The swinging head of a glass lifter hangs from a vertical 30 mm kingpin, and this part is the upper member of its frame, 60 a year. From the kingpin's axis, the frame's two end plates stand 140 to 210 mm ahead, with outer faces 400 mm apart, and are 15 mm thick and welded to the part's underside. A bearing flange of 50 mm diameter around the kingpin carries the whole head and pane from below, 7.3 kN. A locking plunger M24 × 2 screws in 125 ahead and passes on up to 26 kN sideways. A switch of 12 mm diameter, thread M12 × 1, looks down at a radius of 163, 30° to the left. A module with two M4 screws sits on top, 175 ahead, at 110 and 180 left. It is used outdoors.

The load comes up at the kingpin but leaves at two ends 175 mm further forward. So the part is a 400 × 70 mm bar with a tapering tongue that runs back to a 42 mm radius around the pin.

That offset twists the bar's ends. Each takes half of 7.3 kN × 175 mm, or 0.64 kN m, which in a 70 × 20 mm section gives about 85 MPa of shear; with 75 MPa of bending that makes some 165 combined. The 20 mm also gives the plunger ten turns of thread. Its 26 kN comes back at the kingpin and presses on the bore with 46 MPa.

S355 plate is laser-cut. The 30 mm H7 bore and the threaded holes are machined in a jig after the frame is welded, with the lower rail's bore in the same setting, because pin and plunger must meet their partners below and welding would pull them out of line. Radii of 30 mm ease the inner corners between tongue and bar. The M4 holes are blind, threaded 9 mm deep and drilled to 11.1 mm. The finish is zinc.

The part in CadQuery (millimetres):

```python
"""Top rail."""

import math
import cadquery as cq

LEAD_IN = 0.5
PITCH = {3: 0.5, 4: 0.7, 5: 0.8, 6: 1, 8: 1.25, 10: 1.5, 12: 1.75, 16: 2}
LARGE_PIN = 30
SWITCH_D = 12
SENSOR_PITCH = 70
SENSOR_SCREW = 4
KINGPIN_X = 165
SHIFT_X = 340
SHIFT_DEPTH = 70
SHIFT_W = 400
RAIL_T = 20
INDEX_R = 125
TONGUE_R = 163
TONGUE_ANGLE = 30
MODULE_AT = (175, 145)
SWING_THREAD = 24


def polar(r, angle, about=(0, 0)):
    return about[0] + r * math.cos(math.radians(angle)), about[1] + r * math.sin(math.radians(angle))


def tan(angle):
    return math.tan(math.radians(angle))


def half_section(*corners):
    """A turned shape from its corners (radius, z)."""
    return cq.Workplane("XZ").polyline(corners).close().revolve(360, (0, 0), (0, 1))


def tap_drill(d, pitch=None):
    return round((d - (pitch or PITCH[d])) * 20) / 20


def tapped(d, depth):
    """A blind thread down from z = 0, drilled three pitches deeper."""
    core, bottom = tap_drill(d) / 2, depth + 3 * PITCH[d]
    return half_section((0, 0), (d / 2, 0), (d / 2, -depth), (core, -depth), (core, -bottom), (0, -bottom - core * tan(31)))


def seat(d, t):
    """H7 hole for a pin or bush through a plate, with a lead-in at each end."""
    r = d / 2
    return half_section((0, 0), (r + LEAD_IN, 0), (r, LEAD_IN), (r, t - LEAD_IN), (r + LEAD_IN, t), (0, t))


rear, front = SHIFT_X - SHIFT_DEPTH / 2 - KINGPIN_X, SHIFT_X + SHIFT_DEPTH / 2 - KINGPIN_X

rail = (
    cq.Workplane("XY")
    .moveTo(rear, -SHIFT_W / 2)
    .lineTo(front, -SHIFT_W / 2)
    .lineTo(front, SHIFT_W / 2)
    .lineTo(rear, SHIFT_W / 2)
    .lineTo(rear, 150)
    .lineTo(*polar(42, 125))
    .threePointArc(polar(42, 180), polar(42, 235))
    .lineTo(rear, -150)
    .close()
    .moveTo(INDEX_R, 0)
    .circle(SWING_THREAD / 2)
    .moveTo(*polar(TONGUE_R, TONGUE_ANGLE))
    .circle(SWITCH_D / 2)
    .extrude(RAIL_T)
)
rail = rail.edges("|Z").filter(lambda e: abs(abs(e.Center().y) - 150) < 0.1).fillet(30)
rail = rail.edges("|Z").filter(lambda e: abs(abs(e.Center().y) - SHIFT_W / 2) < 0.1).fillet(3)

for s in (1, -1):
    rail = rail.cut(tapped(SENSOR_SCREW, 9).translate((MODULE_AT[0], MODULE_AT[1] + s * SENSOR_PITCH / 2, RAIL_T)))
rail = rail.cut(seat(LARGE_PIN, RAIL_T))

result = rail
```
